- Job: carries a drive unit of about 2 kg on the wearer's lower back and joins it to the waist belt.
- Datum: middle of the unit's lower front edge; x across, y up. The unit stands on the plane z = 0; the wearer is on the other side.
- Two drive cheeks, each 6 mm thick, stand on that plane at x = ±54, from y = 30 to 130. They have M3 threads at y = 36, 80 and 124.
- The nylon housing has M3 threads at (±61, 15) and (±66, 136).
- The belt is 50 mm wide and 1.5 mm thick, centred at y = 45. It must draw the unit onto the back. The housing leaves 2 mm for it behind the plane, from 71.5 to 86.5 mm either side of the middle.
- A 6 mm foam pad is glued on the wearer's side; nothing hard may stand into it.
- Room: 280 mm wide, y = 0 to 185.
- Sweat and light rain. 60 a year.

The plate must be stiff and flat, yet light enough to wear. It is 3 mm 5052 aluminium, laser cut and anodised against sweat. At 252 mm wide, its wings reach beyond the unit and spread the load over the back.

The belt weaves through two slots on each side, at x = ±73 and ±85. Each slot is 54 × 4 mm, so the webbing passes freely, and an 8 mm bar between them takes the pull. No added loop is needed.

All ten screw holes are countersunk from the wearer's side, so the heads lie flush under the pad. The middle screw of each cheek sits in a 14 mm strip left between two windows. The five windows take out about 110 g where nothing is fastened.

The model, in build123d:

```python
"""Back plate."""

import math
from build123d import *

SIDES = (-1, 1)  # left, right
CLEARANCE = {2: 2.4, 2.5: 2.9, 3: 3.4, 4: 4.5, 5: 5.5, 6: 6.6}
SINK = 2.24  # head of an ISO 10642 screw, in diameters
BELT_W = 50
BELT_Y = 45
BELT_SLOTS = (73, 85)
BACK_T = 3
BACK_HALF_OUTLINE = [(70, 5, 8), (126, 32, 3), (126, 148, 3), (55, 160, 300)]
BACK_WINDOWS = [(0, 98, 94, 52), (0, 141, 108, 20), (0, 38, 94, 52), (-75, 99, 28, 42), (75, 99, 28, 42)]  # x, y, width, height
HOUSING_SCREWS = [(s * x, y) for s in SIDES for x, y in ((61, 15), (66, 136))]
DRIVE_Y = 80
DRIVE_FACE = 51
CHASSIS_T = 6
CHASSIS_FEET = (-44, 0, 44)


def both_halves(half):
    return [*half, *[(-x, y, r) for x, y, r in reversed(half)]]


def rounded(corners, closed=True):
    """Lines and tangent arcs through corners (x, y, radius)."""
    points, arcs = [Vector(c[0], c[1]) for c in corners], []
    for k, (p, c) in enumerate(zip(points, corners)):
        if c[2] == 0:
            arcs.append((p, p, p))
            continue
        a, b = (points[k - 1] - p).normalized(), (points[(k + 1) % len(points)] - p).normalized()
        half = math.radians(a.get_angle(b)) / 2
        back = c[2] / math.tan(half)
        arcs.append((p + a * back, p + (a + b).normalized() * (c[2] / math.sin(half) - c[2]), p + b * back))
    edges = []
    for k, (start, middle, end) in enumerate(arcs):
        if (end - start).length > 1e-6:
            edges.append(Edge.make_three_point_arc(start, middle, end))
        following = arcs[(k + 1) % len(arcs)][0]
        if (closed or k < len(arcs) - 1) and (following - end).length > 1e-6:
            edges.append(Edge.make_line(end, following))
    return edges


def outline(corners):
    face = Face(Wire(rounded(corners)))
    return face if face.normal_at().Z > 0 else -face


def facing(origin, z_dir, x_dir=None):
    return (Plane(origin, x_dir, z_dir) if x_dir else Plane(origin, z_dir=z_dir)).location


BACK_OUTLINE = both_halves(BACK_HALF_OUTLINE)
CHASSIS_X = DRIVE_FACE + CHASSIS_T / 2
CHASSIS_SCREWS = [(s * CHASSIS_X, DRIVE_Y + y) for s in SIDES for y in CHASSIS_FEET]

with BuildPart() as plate:
    with BuildSketch():
        add(outline(BACK_OUTLINE))
        with Locations(*[(s * x, BELT_Y) for s in SIDES for x in BELT_SLOTS]):
            SlotOverall(BELT_W + 4, 4, rotation=90, mode=Mode.SUBTRACT)
        for x, y, width, height in BACK_WINDOWS:
            with Locations((x, y)):
                RectangleRounded(width, height, 6, mode=Mode.SUBTRACT)
    extrude(amount=-BACK_T)
    with Locations(*[facing((x, y, -BACK_T), (0, 0, -1)) for x, y in CHASSIS_SCREWS + HOUSING_SCREWS]):
        CounterSinkHole(CLEARANCE[3] / 2, SINK * 1.5, BACK_T + 1, 90)

result = plate.part
```
